A robot's forearm tube must bolt to a cast port and come off again on site. This fitting joins the two. Heights are from the port's face.

The port:
- Outside 108 mm, centring bore 84, 7 deep.
- Ten M4 hexagon screws with 8 mm washers on a 95 circle. They stay in the port and are turned with a 7 mm open spanner from the side. Head and washer are 3.6 high.
- A radial M4 screw at −4 fixes the angle, its tip 40 mm from the axis. It stands midway between two of the ten.

The tube:
- End face at 26, outside 85, bored to 81 and 26 deep, to be bonded.
- Two 6 mm pins through its wall, opposite each other, at 38.5, a quarter turn from the port's radial screw.

Also:
- A stretched rubber band, 9.4 wide and 104.9 inside when free, must seal the spanner's opening.
- Wires and their plugs pass through and need 50 mm.
- Bending reaches 270 Nm. Make 1,500 a year.

The fitting is a stack of round steps, turned from thick 6061-T6 tube, then milled and anodised.

Keyholes in a 4 mm rim pass over the standing screws: 9 mm openings, then 4.5 mm slots after a 10° twist. Above the rim, a 5 mm groove takes the heads and the spanner. Its floor is 76 mm across, 9.5 mm from the screws' axes.

There the whole bending acts on a ring with a 68 mm bore: 270,000 / 15,500 = 17 MPa.

The rim and a short ledge beyond the groove are both 106.4 mm, so the band stretches over them and closes the opening. From there a 108 mm collar flares down to the tube.

The 25 mm spigot centres on a 4 mm land at each end, 80.9 across. Between the lands it is 0.15 mm lower a side for glue. Over those 17 mm the bending gives 270,000 / (π × 40.3² × 17) = 3.1 MPa of shear, and the pins stand by.

The part in CadQuery (millimetres):

```python
"""Lower tube elbow end."""

import math

import cadquery as cq

CLEARANCE = {3: 3.4, 4: 4.5, 5: 5.5, 6: 6.6, 8: 8.5}
HEX_HEAD = {3: (5.5, 2, 6, 0.5), 4: (7, 2.8, 8, 0.8), 6: (10, 4, 11, 1.6)}  # ISO 10644: flats, height, washer, its thickness
LEAD_IN = 0.5
SEAM_PLAY = 0.05


class Seam:
    """Between two links: screws stand in a port, a flange's keyholes pass over their heads and twist home,
    and an open spanner tightens them through the gap, which a band then covers, at some seams over a slide ring."""

    def __init__(self, r, circle, count, screw, pilot, rim, gap, keyhole, twist):
        self.r = r
        self.circle = circle  # radius of the screws
        self.count = count
        self.screw = screw
        self.pilot = pilot
        self.rim = rim  # flange thickness under the heads
        self.gap = gap  # room for the spanner
        self.keyhole = keyhole
        self.twist = twist

    neck = property(lambda s: round(s.circle - 1.3 * HEX_HEAD[s.screw][0]))  # clear of the spanner


FOREARM_SEAM = Seam(r=54, circle=47.5, count=10, screw=4, pilot=42, rim=4, gap=5, keyhole=9, twist=10)
PILOT_LENGTH = 6
WIDE_LEDGE = 0.6  # a wide band lies on the rim and a short ledge
RING_T = 0.8
NOTCH_AT, NOTCH_WIDTH, NOTCH_DEPTH = 1.8, 4.2, 4.5  # for the alignment screw's tip, in the pilot
LOWER_TUBE, LOWER_WALL = 85, 2.5
TUBE_LAP, TUBE_BOND, TUBE_LAND = 25, 0.15, 4  # bonded spigots, centred by a land at each end
TUBE_SEAT = 0.5  # bored out of the tube's wall
TUBE_PIN = (6, 10)  # two grooved pins clock each end and back up its glue
END_LENGTH = 26


def polar(r, angle):
    return r * math.cos(math.radians(angle)), r * math.sin(math.radians(angle))


def keyhole(s):
    """One keyhole, its narrow end on +x, to cut into a flange whose face is z = 0."""
    width = CLEARANCE[s.screw]
    inner, outer = s.circle - width / 2, s.circle + width / 2
    slot = (
        cq.Workplane("XY")
        .moveTo(inner, 0)
        .threePointArc(polar(inner, s.twist / 2), polar(inner, s.twist))
        .lineTo(*polar(outer, s.twist))
        .threePointArc(polar(outer, s.twist / 2), (outer, 0))
        .threePointArc((s.circle, -width / 2), (inner, 0))
        .close()
        .extrude(s.rim)
    )
    head = cq.Workplane("XY").moveTo(*polar(s.circle, s.twist)).circle(s.keyhole / 2).extrude(s.rim)
    return slot.union(head)


def tube_end(s):
    """Flange, a groove for the screw heads, a collar that flares into the tube, and the spigot inside the tube."""
    tube, neck = LOWER_TUBE / 2, s.neck
    collar, end, spigot = s.rim + s.gap, END_LENGTH, tube - LOWER_WALL + TUBE_SEAT - SEAM_PLAY
    step, glue, top = collar + WIDE_LEDGE, (end + TUBE_LAND, end + TUBE_LAP - TUBE_LAND), end + TUBE_LAP
    ledge, flare, bore = s.r - RING_T, min(0.45 * (s.r - tube), 6), round(min(neck - 4, spigot - 3))
    light, pilot = round(spigot - 3), s.pilot - SEAM_PLAY
    points = [
        (bore, -PILOT_LENGTH + LEAD_IN), (bore + LEAD_IN, -PILOT_LENGTH),
        (pilot - LEAD_IN, -PILOT_LENGTH), (pilot, -PILOT_LENGTH + LEAD_IN), (pilot, 0),
        (ledge, 0), (ledge, s.rim), (neck, s.rim), (neck, collar), (ledge, collar), (ledge, step),
        (s.r, step), (s.r, end - flare - 1), (tube, end - flare - 0.5), (tube, end), (spigot, end),
        (spigot, glue[0]), (spigot - TUBE_BOND, glue[0]), (spigot - TUBE_BOND, glue[1]), (spigot, glue[1]),
        (spigot, top - 1), (spigot - 1, top), (light + LEAD_IN, top), (light, top - LEAD_IN),
        (light, collar + 5 + light - bore), (bore, collar + 5),
    ]
    return (
        cq.Workplane("XZ")
        .polyline(points)
        .close()
        .revolve(360, (0, 0, 0), (0, 1, 0))
        # both circles of the flare
        .edges(cq.selectors.BoxSelector((-1, -1, end - flare - 1.1), (1, 1, end - flare - 0.4)))
        .fillet(flare)
    )


s = FOREARM_SEAM

end = tube_end(s)

for i in range(s.count):
    end = end.cut(keyhole(s).rotate((0, 0, 0), (0, 0, 1), (i + 0.5) * 360 / s.count))

# the alignment screw's notch in the pilot
notch = (
    cq.Workplane("XY", origin=(s.pilot, 0, -PILOT_LENGTH))
    .slot2D(2 * NOTCH_AT + NOTCH_WIDTH, NOTCH_WIDTH)
    .extrude(NOTCH_DEPTH)
)
pins = (
    cq.Workplane("XZ", origin=(0, 0, END_LENGTH + TUBE_LAP / 2))
    .circle(TUBE_PIN[0] / 2)
    .extrude(s.r, both=True)
)

result = end.cut(notch).cut(pins)
```
